The upright shaft of a basin wrench carries torque from a sliding crossbar up to a folding head. Distances run from the head's pin axis, which crosses the shaft's axis.

- Torque: 15 N m.
- Head: swings on a 4 mm pin, past square to both sides. Its notch is 9.15 mm wide with a floor 6.3 mm from the pin axis. The notch walls turn the head, not the pin; their straight part sweeps a 9 mm radius and their mouth flares.
- The notch's floor, 16 mm long, must stop on the shaft's side 0 to 5° past square.
- A wave washer, 9 mm across and 0.5 mm thick when flat, sits on the pin at one notch wall. It needs a gap of 0.6 to 0.9 mm at all times.
- Crossbar: 6 mm rod, parallel to the pin, 224 mm below it, sliding freely.
- A soft sleeve, made to suit, covers the lower end down to 248 mm.
- Damp cupboards; 50,000 a year.

The crossbar's hole is the weak place, so it sets the diameter. In 12 mm C45 bar, a 6.2 mm hole leaves two segments of 21 mm², 8.6 mm apart: 15,000 / 8.6 / 21 = 83 MPa of mean shear. A radius of 6 mm also stops the notch's floor at about 92°.

The bar is sawn, turned, milled, drilled and chrome plated. Two flats, 9 mm apart, turn the head with 0.15 mm of play. They stay full to 9 mm below the pin, where the notch walls sweep, then run out in a 3 mm radius. The tip is a ball centred on the pin, which clears the notch's floor by 0.3 mm at every angle.

The washer gets a seat 0.6 mm deep in one flat. With the play, it has 0.6 to 0.75 mm, so torque cannot flatten it. The flat below the seat still bears on the notch wall when the head is folded. The pin's hole is 4.2 mm, so the shaft turns freely on it.

The model, in FreeCAD:

```python
"""Shaft."""

import math

import FreeCAD as App
import Part
from FreeCAD import Vector

SHAFT_D, SHAFT_L = 12, 254
SHAFT_END = SHAFT_D / 2 - SHAFT_L
SHAFT_END_R = 4.5
FLATS, FLAT_L, RUNOUT_R = 9, 9, 3
BAR_Y = -224
BAR_HOLE = 6.2
PIN_HOLE = 4.2
SEAT_D = 9.2
SEAT_DEPTH = 0.6

X_AXIS = Vector(1, 0, 0)
Y_AXIS = Vector(0, 1, 0)

# half profile in the XY plane, revolved about Y
r = SHAFT_D / 2
c45 = math.sqrt(0.5)
p1 = Vector(0, SHAFT_END, 0)
p2 = Vector(r - SHAFT_END_R, SHAFT_END, 0)
p3 = Vector(r, SHAFT_END + SHAFT_END_R, 0)
p4 = Vector(r, 0, 0)
p5 = Vector(0, r, 0)
end_mid = Vector(p2.x + SHAFT_END_R * c45, p3.y - SHAFT_END_R * c45, 0)
tip_mid = Vector(r * c45, r * c45, 0)
profile = Part.Wire([
    Part.LineSegment(p1, p2).toShape(),
    Part.Arc(p2, end_mid, p3).toShape(),
    Part.LineSegment(p3, p4).toShape(),
    Part.Arc(p4, tip_mid, p5).toShape(),
    Part.LineSegment(p5, p1).toShape(),
])
shaft = Part.Face(profile).revolve(Vector(0, 0, 0), Y_AXIS, 360)

flat = Part.makeBox(
    SHAFT_D, 2 * SHAFT_D, 2 * SHAFT_D,
    Vector(FLATS / 2, -FLAT_L - RUNOUT_R, -SHAFT_D),
)
flat = flat.makeFillet(RUNOUT_R, [e for e in flat.Edges if e.BoundBox.ZLength > SHAFT_D])
shaft = shaft.cut(flat).cut(flat.mirror(Vector(0, 0, 0), X_AXIS))

# the washer's seat
seat = Part.makeCylinder(SEAT_D / 2, SEAT_DEPTH, Vector(FLATS / 2 - SEAT_DEPTH, 0, 0), X_AXIS)
pin_hole = Part.makeCylinder(PIN_HOLE / 2, 2 * SHAFT_D, Vector(-SHAFT_D, 0, 0), X_AXIS)
bar_hole = Part.makeCylinder(BAR_HOLE / 2, 2 * SHAFT_D, Vector(-SHAFT_D, BAR_Y, 0), X_AXIS)

result = shaft.cut(seat).cut(pin_hole).cut(bar_hole)
Part.show(result)
```
